This frame closes the rear end of a drone's fuselage, where the detachable tail is drawn on by three studs. Heights are from the aircraft's datum and sideways sizes from its centre line. The 1.6 mm shell round the frame is 126 wide outside, from height 126 to 264 and widest at 197; its quarters are superellipses of power 2.6 below and 2.5 above.

The studs pass at (±30, 232) and (0, 149), with collars of 12 mm. Each enters a block with a 20 × 16 foot, bonded to the frame's front face while it sits on its stud. The lower stud pulls aft with up to 0.85 kN. A round 16 mm connector sits at (28, 156), and a level floor, 174 to 178 high, ends here in a tab 30 wide. The bay is open to damp air; 300 are needed a year.

The frame has to hold three blocks against a rearward pull and tie the shell to the floor. A flat plate does both, so I laser-cut it from 6 mm plywood and varnish it against the damp. Its edge follows the inside of the shell with 0.12 left for glue.

The stud holes are 13, which clears the 12 mm collars by 0.5 all round. They need not locate anything, because the blocks are bonded where the studs hold them. Each block keeps 20 × 16 less the hole, or 187 mm², so 850 N presses 4.5 MPa on the wood.

The connector gets a 16.2 hole. The floor's tab gets a slot 30.2 × 4.4, so it can be glued from both sides. Above the slot, a window 80 × 26 with 10 mm corners takes out about 8 g. It leaves nearly 10 to the slot and 11.5 to the upper stud holes.

The part in build123d (millimetres):

```python
"""Joint frame."""

import functools
import math
from bisect import bisect
from itertools import accumulate
from build123d import *

WALL = 1.6
CONE_WALL = 1.1
DRAFT = math.tan(math.radians(3.5))  # a slight ridge along each seam
LAP, PLINTH = 0.5, 8  # a half body runs on past its seam by LAP, and its forming tool by PLINTH more
GLUE = 0.12
HULL = [(8, 40, 203, 279, 240, 2, 2), (18, 44, 192, 284, 238, 2, 2.1), (30, 54, 156, 290, 222, 2.2, 2.4),
        (45, 66, 110, 296, 204, 2.4, 2.7), (62, 77, 80, 301, 192, 2.5, 2.9), (90, 87, 62, 307, 184, 2.6, 3),
        (135, 94, 58, 312, 180, 2.6, 3.1), (200, 95, 62, 310, 178, 2.6, 3.2), (310, 95, 70, 300, 175, 2.6, 3.2),
        (375, 95, 70, 298, 173, 2.6, 3.2), (435, 95, 70, 306, 171, 2.4, 3.2), (500, 95, 70, 322, 170, 2.2, 3.2),
        (600, 95, 70, 329, 170, 2.2, 3.2), (806, 95, 70, 324, 170, 2.2, 3.2), (870, 90, 82, 318, 180, 2.3, 3),
        (960, 81, 101, 305, 191, 2.5, 2.8), (1150, 63, 126, 264, 197, 2.5, 2.6), (1400, 49, 150, 254, 203, 2.4, 2.4),
        (1590, 38, 165, 245, 207, 2.4, 2.4), (1660, 32, 173, 241, 209, 2.4, 2.4), (1720, 26, 187, 236, 212, 2.3, 2.3),
        (1795, 17, 200, 228, 214, 2.2, 2.2)]
WAIST, WAIST_Z, WAIST_W = [(8, 0), (26, 0), (64, 6), (135, 6), (220, 3.5), (290, 0), (1800, 0)], 208, 22  # the flute along the cowl: y, depth
CONE_Y = 1150
STATIONS = {"cowl": (10, 14, 18, 22, 26, 30, 35, 40, 45, 51, 57, 64, 72, 82, 94, 108, 125, 145, 170, 200, 230, 260, 290, 325),
            "fuselage": tuple(range(296, 1175, 25)), "cone": tuple(range(1135, 1796, 22))}
WALLS = {"cowl": WALL, "fuselage": WALL, "cone": CONE_WALL}
JOINT_FRAME = (CONE_Y - 6, CONE_Y)
FLOOR_Z = (174, 178)
PLAY, TAB = 0.2, 30
TAIL_STUDS, TAIL_PLUG_AT = ((30, 232, 20), (-30, 232, -20), (0, 149, -145)), (28, 156)
STUD_HOLE = 13
PLUG_D = 16
SIDES = (1, -1)
SUB = Mode.SUBTRACT


def middle(pair):
    return (pair[0] + pair[1]) / 2


def length(pair):
    return pair[1] - pair[0]


def holes(d, *centres):
    with Locations(*centres):
        Circle(d / 2, mode=SUB)


def window(x0, x1, y0, y1, r=0, mode=SUB):
    with Locations(((x0 + x1) / 2, (y0 + y1) / 2)):
        RectangleRounded(x1 - x0, y1 - y0, r, mode=mode) if r else Rectangle(x1 - x0, y1 - y0, mode=mode)


def slot_for(x, span, width=TAB):
    """The mortise for a floor's tab."""
    window(x - (width + PLAY) / 2, x + (width + PLAY) / 2, span[0] - PLAY, span[1] + PLAY)


def between(rows, x):
    """The row at x, on curves that pass through the given rows and never overshoot them."""
    rates = [[(v - u) / (b[0] - a[0]) for u, v in zip(a, b)] for a, b in zip(rows, rows[1:])]
    slopes = [rates[0], *([2 * p * q / (p + q) if p * q > 0 else 0 for p, q in zip(a, b)] for a, b in zip(rates, rates[1:])), rates[-1]]
    k = min(max(bisect([r[0] for r in rows], x) - 1, 0), len(rows) - 2)
    h = rows[k + 1][0] - rows[k][0]
    t = (x - rows[k][0]) / h
    return [(1 + 2 * t) * (1 - t) ** 2 * a + t * (1 - t) ** 2 * h * p + t * t * (3 - 2 * t) * b + t * t * (t - 1) * h * q
            for a, b, p, q in zip(rows[k], rows[k + 1], slopes[k], slopes[k + 1])]


def closed(curve, *corners):
    ends = [curve @ 1, *corners, curve @ 0]
    return Wire([curve, *(Edge.make_line(p, q) for p, q in zip(ends, ends[1:]))])


def hull_outline(y, count):
    """Evenly spaced points from keel to back, on the left of the section at y."""
    _, half, low, high, mid, above, below = between(HULL, y)
    fine, flute = [], between(WAIST, y)[1]
    for k in range(401):
        t, (reach, power) = k * math.pi / 400, (mid - low, below) if k < 200 else (high - mid, above)
        x = (half + LAP) * abs(math.sin(t)) ** (2 / power) * (0 < k < 400)
        z = mid - (reach - DRAFT * x) * math.copysign(abs(math.cos(t)) ** (2 / power), math.cos(t))
        fine.append((x - LAP - flute * math.exp(-((z - WAIST_Z) / WAIST_W) ** 2) * x / (half + LAP), y, z))
    run = [0, *accumulate(math.dist(a, b) for a, b in zip(fine, fine[1:]))]
    spots = [(bisect(run, s := run[-1] * k / count) - 1, s) for k in range(1, count)]
    inner = [Vector(fine[i]) + (Vector(fine[i + 1]) - Vector(fine[i])) * ((s - run[i]) / (run[i + 1] - run[i])) for i, s in spots]
    return [Vector(fine[0]), *inner, Vector(fine[-1])]


def hull_points(y, inset, count=16):
    """The same points, that far under the skin."""
    here, aft, points = hull_outline(y, count), hull_outline(y + 1, count), []
    for k, p in enumerate(here):
        run = here[k + 1] - here[k - 1] if 0 < k < len(here) - 1 else Vector(1 if k == 0 else -1, 0, 0)
        out = Vector(run.Z, 0, -run.X).normalized()
        points.append(p - out * inset * math.hypot(1, (aft[k] - p).dot(out)))
    return points


def hull_section(y, inset, count):
    points = hull_points(y, inset, count)
    step = (points[1] - points[0]).length
    curve = Edge.make_spline(points, [Vector(s, 0, DRAFT) * step for s in SIDES], parameters=list(range(len(points))), scale=False)
    return closed(curve, points[-1] + Vector(-1, 0, DRAFT) * PLINTH, points[0] + Vector(-1, 0, -DRAFT) * PLINTH)


@functools.cache
def hull(part, inset=0):
    """The left half of the cowl, fuselage or cone as a solid, that far under the skin."""
    return Solid.make_loft([hull_section(y, inset, 24 if part == "cowl" else 16) for y in STATIONS[part]])


@functools.cache
def skin_of(solid):
    return max(solid.faces(), key=lambda face: face.area)


def hit(solid, start, toward):
    """Where a ray from inside leaves that half body, and the outward normal there."""
    start, toward = Vector(start), Vector(toward)
    point, normal = max(skin_of(solid).find_intersection_points(Axis(start, toward)), key=lambda found: (found[0] - start).dot(toward))
    return point, normal * math.copysign(1, normal.dot(toward))


def symmetric(points, tangents=None):
    """The face inside a curve on the left of the centre line and its twin."""
    with BuildSketch() as outline:
        with BuildLine():
            Spline(*points, tangents=tangents)
            mirror(about=Plane.YZ)
        make_face()
    return outline.sketch


def frame_outline(part, span):
    """What fits inside the shell, with a glue line, over that span of y."""
    mid, points = between(HULL, middle(span))[4], []
    for p in hull_points(middle(span), WALLS[part]):
        ray = Vector(max(p.X, 0), 0, p.Z - mid).normalized()
        reach = min((hit(hull(part, WALLS[part]), (0, y, mid), ray)[0] - Vector(0, y, mid)).length for y in span) - GLUE
        points.append((ray.X * reach, mid + ray.Z * reach))
    return symmetric(points, ((1, DRAFT), (-1, DRAFT)))


def plate(outline, thickness):
    """A flat piece, its middle plane at z = 0."""
    with BuildPart() as flat:
        extrude(outline, amount=thickness / 2, both=True)
    return flat.part


with BuildSketch() as outline:
    add(frame_outline("fuselage", JOINT_FRAME))
    slot_for(0, FLOOR_Z)
    window(-40, 40, FLOOR_Z[1] + 10, 214, 10)
    holes(STUD_HOLE, *(stud[:2] for stud in TAIL_STUDS))
    holes(PLUG_D + PLAY, TAIL_PLUG_AT)

result = plate(outline.sketch, length(JOINT_FRAME))
```
